With the lock open, the owner turns this ring a quarter turn by finger to free the dials for a new code; with it shut, the bolt's cup covers it, tapering from 20.8 to 20.4 mm inside. From its end beside the last dial (z = 0), which has a 19.1 mm bore and must not slide off, it surrounds an 18.3 mm cam ring up to z = 3.8, whose two notches, 2.4 mm deep at 145° and 325°, have ramps toward higher angles, with shallow notches 0.2 mm deep at 235° and 55° to hold the ring when turned, and bears on a fixed 17 mm washer at z = 6.4, to which it passes a 1,500 N pull. It turns on a 12.5 mm tube whose keys, 3.2 mm wide at 180° and 1.8 mm at 0° to radius 7.15, end at z = 5 and should stop the turn; a 4.6 mm rib on the bolt, reaching radius 8.15 at 90°, must enter only when the ring is turned back, and 300,000 are needed a year for use in rain.

The ring carries the full pull and has thin walls, so it is die-cast in zinc and passivated. It is parted at the rim of its skirt.

At 20.3 mm across, tapering with the draft, it clears the cup. Twenty-four grooves only 0.2 mm deep give the finger some hold without needing a larger cup. The skirt is 0.8 mm thick at its rim and keeps the dials from sliding off.

Two noses, 2.3 mm long with 1 mm round tips, hang from the floor into the cam ring's notches and climb its ramps. Reliefs 1.4 mm deep in the floor let the tube's keys swing through 90°, and their ends are the stops. The floor is 2.6 mm thick, so 1.2 mm remains over the reliefs.

A 5.8 mm passage lines up with the bolt's rib in one position only, so the lock cannot be shut until the ring is turned back. A shallow recess on top takes the washer.

CAD program (CadQuery, mm):

```python
"""Reset ring. A ribbed ring whose two noses climb the cam ring's ramps and rest in its shallow notches."""

from math import cos, radians, sin
import cadquery as cq

TUBE_D = 12.5
LUG_AT = 7.15
WIDE_LUG = 3.2
NARROW_LUG = 1.8
PLAY = 0.15
PASSAGE_W = 5.8
GATE_AT = 8.5
CAM_L = 3.8
NOSE_R, NOSE_H, NOSE_ANGLE, RESET_TURN = 1, 2.3, 145, 90
RESET_D, RESET_L, RESET_WALL, RESET_FLOOR, RELIEF_L = 20.3, 7, 0.9, 2.6, 1.4
RIBS, RIB_GROOVE = 24, 0.2
RETAINER_D, RETAINER_T = 17, 1.52  # 16 gauge
DRAFT = 1
EDGE = 0.2


def radial(angle, distance, z):
    """A workplane that looks outward at this angle, with its x round the ring and its y along the axis."""
    a = radians(angle)
    return cq.Workplane(
        cq.Plane(
            origin=(distance * cos(a), distance * sin(a), z),
            xDir=(-sin(a), cos(a), 0),
            normal=(cos(a), sin(a), 0),
        )
    )


def keyed(d, height, *keys):
    """A cylinder with round-topped keys: (angle, width, radius reached)."""
    body = cq.Workplane("XY").circle(d / 2).extrude(height)
    for angle, width, reach in keys:
        key = (
            cq.Workplane("XY")
            .center((reach + 1) / 2, 0)
            .rect(reach + 1, width)
            .extrude(height)
            .intersect(cq.Workplane("XY").circle(reach).extrude(height))
        )
        body = body.union(key.rotate((0, 0, 0), (0, 0, 1), angle))
    return body


def lugs(grow=0, turn=0):
    return [(180 + turn, WIDE_LUG + 2 * grow), (turn, NARROW_LUG + 2 * grow)]


r = RESET_D / 2
outline = (
    cq.Sketch()
    .circle(r)
    .parray(r + 1 - RIB_GROOVE, 180 / RIBS, 360, RIBS)
    .circle(1, mode="s")
    .reset()
    .clean()
)
ring = cq.Workplane("XY").placeSketch(outline).extrude(RESET_L, taper=DRAFT)

cavity = (
    cq.Workplane("XZ")
    .polyline([(0, 0), (r - RESET_WALL + 0.1, 0), (r - RESET_WALL, CAM_L), (0, CAM_L)])
    .close()
    .revolve(360, (0, 0, 0), (0, 1, 0))
    .faces(">Z")
    .edges()
    .fillet(EDGE)
)
ring = ring.cut(cavity)

for angle in (NOSE_ANGLE, NOSE_ANGLE + 180):
    nose = (
        radial(angle, LUG_AT + 2 * PLAY, CAM_L)
        .moveTo(-NOSE_R, 0)
        .lineTo(-NOSE_R, NOSE_R - NOSE_H)
        .threePointArc((0, -NOSE_H), (NOSE_R, NOSE_R - NOSE_H))
        .lineTo(NOSE_R, 0)
        .close()
        .extrude(r - RESET_WALL - LUG_AT - PLAY)
    )
    ring = ring.union(nose)

# the lugs swing through two reliefs, whose ends stop the turn
relief = keyed(
    TUBE_D,
    CAM_L + RELIEF_L,
    *[(angle, width, LUG_AT + PLAY) for turn in (0, -RESET_TURN) for angle, width in lugs(0.02, turn)],
)
for angle in (90, 270):
    sector = cq.Workplane("XY").cylinder(
        CAM_L + RELIEF_L, LUG_AT + PLAY, angle=RESET_TURN, centered=(True, True, False)
    )
    relief = relief.union(sector.rotate((0, 0, 0), (0, 0, 1), angle))
ring = ring.cut(relief)

ring = ring.cut(keyed(TUBE_D + 2 * PLAY, RESET_L, (90, PASSAGE_W, GATE_AT)))

# recess for the retaining ring
recess = (
    cq.Workplane("XY", origin=(0, 0, CAM_L + RESET_FLOOR))
    .circle(RETAINER_D / 2 + 2 * PLAY)
    .extrude(RETAINER_T)
)
result = ring.cut(recess)
```
